Dirty water and air leave the drying beam of our floor robot through a hose. I need the connection on the beam.

The beam's top is stainless plate, 7.94 mm thick, with a round opening of 35 mm. Your piece stands upright on it, centred on the opening. A rubber hose of 38 mm bore goes over it; the cuff and its clip need 20 mm of length. A carriage plate, 6.35 mm thick, lies on the beam around the connection and must stay clear of the clip.

The fan draws 28 L/s, with grit and splinters in it. The beam swings and lifts all day, so the hose tugs at the joint. Detergent is always present. 200 a year.

A straight piece of stainless tube is enough. Tube of 38 × 1.5 fits the hose outside, and its 35 mm bore matches the beam's opening, so there is no ledge on which splinters could catch.

At 28 L/s the air moves at 0.028 / 0.00096 = 29 m/s through that bore, fast enough to carry water upward.

It is 42 mm long. The hose takes the upper 20. The lower 22 leave room for the weld and for the 6.35 mm carriage plate, with more than 15 mm still free under the clip.

Type 304 welds to the beam all round, which seals the joint and takes the hose's tugging. The piece is sawn square at both ends and deburred inside and out, since a burr would catch splinters and cut the hose or a hand. It needs no other work. I leave out a bead, since a worm-drive clip holds the hose against the tugging as well as the suction.

The part in CadQuery (millimetres):

```python
"""Suction port."""

import cadquery as cq

PORT = (38, 1.5, 42)

outer = PORT[0]
bore = PORT[0] - 2 * PORT[1]
high = PORT[2]

result = cq.Workplane("XY").circle(outer / 2).circle(bore / 2).extrude(high)
```
